A gantry's vertical axis travels along a beam on two parallel rails, 40 mm apart, driven by a ball screw that runs over the lower one. The part wanted here joins the two guide blocks, the nut and the plate that carries the vertical axis; 400 are needed a year. Each block lies 15 mm behind the screw's axis and has M3 threads 20 mm across by 15 mm along, 3.5 mm deep. The nut's body is 21.98 mm across and 27 mm long, its 8 mm flange has six M4 screws on a 32 mm circle, and a stop screw's 7 mm head meets the other end 16 mm below the axis. The plate has M4 holes 65 mm high by 25 mm wide and slip-fit holes for two 4 mm dowels 70 mm apart, centred between the rails. A switch flag of the user's is held by two M3 screws, 10 mm apart, on the part's top. The module's stroke by itself is 250 mm in a 332 mm gap; in the gantry the stop screw's head stands 38 mm into that gap and leaves a stroke of 216 mm. The load tips the part with 17 N m.

One piece spans both rails, because the tipping moment then becomes a push on one block and a pull on the other: 17 N m / 0.040 m = 425 N each. It is milled from 6061-T6, 80 mm high, 60 mm long and 30 mm thick.

The nut sits in a 22.01 mm seat, 27.5 mm deep, in the lower half. The eight block screws pass through from the front face, and their rows at 14 and 29 mm stay 1.8 mm ahead of that seat. With the flange and its screw heads the length comes to 72 mm, which leaves 5 mm at each end of the module's own 250 mm. In the gantry the stop screw takes 38 mm of the gap: 332 - 38 - 72 = 222 mm, which is the 216 mm stroke with 5 mm to spare at the flange's end and 1 mm at the stop.

The front face has four M4 threads, 10 mm deep, and two dowel holes reamed to 3.98 mm for a press fit, so the vertical axis returns to its place after service. The end that meets the stop screw is solid there. A second 15 mm bore runs through the upper half and stays empty.

The part in build123d (millimetres):

```python
"""Cross carriage.

The origin lies on the screw's axis, in the end that meets the stop screw.
x points down, y along the screw toward the nut's flange, and z toward the front face.
"""

import math
from collections import namedtuple
from build123d import *

EDGE = 0.5  # chamfer on milled edges and the nut's seat
M3, M3_HOLE, M3_SINK = (3, 0.5), 3.4, 6
M4 = (4, 0.7)
DOWEL_TIGHT = 3.98
DOWEL_DRILL = 3.8
DOWEL_DEPTH, DOWEL_ROOM = 5.5, 0.6  # of a blind hole; drilled that much deeper
ADAPTER_DOWELS = (70, 90)  # apart, on the plate's two sides: toward this part, and toward the vertical axis
PROFILE_W = 40
SEAT_D = 22.01
CARRIAGE_L, CARRIAGE_W, CARRIAGE_H = 60, 40, 30
SCREW_WAY = 15
NUT_SEAT_DEPTH = 27.5  # bored like a bearing seat, it centres the nut
TOOL_SQUARE, TOOL_ROW, TOOL_DEPTH = 25, 20, 10  # front face: 4 x M4 for the plate, first row TOOL_ROW from the end
FLAG_AT, FLAG_PITCH, FLAG_DEPTH = 31, 10, 6  # 2 x M3 in one side, for a switch flag
BLOCK_SINK = 3.1  # depth of the counterbores for the guide block's screws
NUT_THREAD = 9.2
TAP_ROOM = 1.6  # pitches of drilled hole under a blind thread
FLANGE_CIRCLE = 32
FLANGE_ANGLES = (0, 45, 135, 180, 225, 315)
BLOCK_ACROSS = 20
Block = namedtuple("Block", "steel along at")  # length of its steel, its holes' pitch along the rail, its middle from the carriage's end
STANDARD_BLOCK = Block(21.7, 15, 21.5)
TOOL_MID = TOOL_ROW + TOOL_SQUARE / 2
HIGH = (Align.CENTER, Align.CENTER, Align.MAX)
SIDES = (-1, 1)
FLANGE_SCREWS = [(FLANGE_CIRCLE / 2 * math.cos(math.radians(a)), FLANGE_CIRCLE / 2 * math.sin(math.radians(a))) for a in FLANGE_ANGLES]
TWO_RAILS = (0, -PROFILE_W)
CARRIAGE_SIDE_DOWELS, PROFILE_SIDE_DOWELS = ([s * apart / 2 for s in SIDES] for apart in ADAPTER_DOWELS)  # from the plate's middle, along its height
Carriage = namedtuple("Carriage", "piece length rails block dowels")
CROSS_CARRIAGE = Carriage("Cross carriage", CARRIAGE_L, TWO_RAILS, STANDARD_BLOCK, [(x - PROFILE_W / 2, TOOL_MID) for x in CARRIAGE_SIDE_DOWELS])


def tool_holes(rails):
    return [(x, TOOL_ROW + k * TOOL_SQUARE) for x in (min(rails) - TOOL_SQUARE / 2, TOOL_SQUARE / 2) for k in (0, 1)]


def block_screws(block):
    return [(a * BLOCK_ACROSS / 2, b * block.along / 2) for a in SIDES for b in SIDES]


def block_holes(block, rails):
    return [(rail + x, block.at + y) for rail in rails for x, y in block_screws(block)]


def facing(direction, *points):
    """Places on a face that looks in that direction."""
    return [Location(Plane(point, z_dir=direction)) for point in points]


def blind_thread(thread, depth):
    """The room of a blind tapped hole, downward from the origin."""
    d, pitch = thread
    with BuildPart() as hole:
        Cylinder(d / 2, depth, align=HIGH)
        Cylinder((d - pitch) / 2, depth + TAP_ROOM * pitch, align=HIGH)
    return hole.part


def dowel_hole(diameter):
    """The room of a blind reamed hole, downward from the origin."""
    with BuildPart() as hole:
        Cylinder(diameter / 2, DOWEL_DEPTH, align=HIGH)
        Cylinder(DOWEL_DRILL / 2, DOWEL_DEPTH + DOWEL_ROOM, align=HIGH)
    return hole.part


kind = CROSS_CARRIAGE

length, rails = kind.length, kind.rails
left, top = min(rails) - CARRIAGE_W / 2, CARRIAGE_H / 2
with BuildPart() as block:
    with BuildSketch() as outline:
        with Locations((left, 0)):
            Rectangle(CARRIAGE_W * len(rails), length, align=Align.MIN)
        chamfer(outline.vertices(), EDGE)
    extrude(amount=top, both=True)
    chamfer(block.edges().group_by(Axis.Z)[0] + block.edges().group_by(Axis.Z)[-1], EDGE)
    with Locations(*facing((0, 1, 0), *[(x, length, 0) for x in rails])):
        Hole(SCREW_WAY / 2)
    with Locations(*facing((0, 1, 0), (0, length, 0))):
        CounterSinkHole(SEAT_D / 2, SEAT_D / 2 + EDGE, NUT_SEAT_DEPTH, 90)
    with Locations(*facing((0, 1, 0), *[(x, length, z) for x, z in FLANGE_SCREWS])):
        add(blind_thread(M4, NUT_THREAD), mode=Mode.SUBTRACT)
    with Locations(*[(x, y, top) for x, y in block_holes(kind.block, rails)]):
        CounterBoreHole(M3_HOLE / 2, M3_SINK / 2, BLOCK_SINK)
    with Locations(*[(x, y, top) for x, y in tool_holes(rails)]):
        add(blind_thread(M4, TOOL_DEPTH), mode=Mode.SUBTRACT)
    with Locations(*facing((-1, 0, 0), *[(left, FLAG_AT, s * FLAG_PITCH / 2) for s in SIDES])):
        add(blind_thread(M3, FLAG_DEPTH), mode=Mode.SUBTRACT)
    for x, y in kind.dowels:
        with Locations((x, y, top)):
            add(dowel_hole(DOWEL_TIGHT), mode=Mode.SUBTRACT)

result = block.part
```
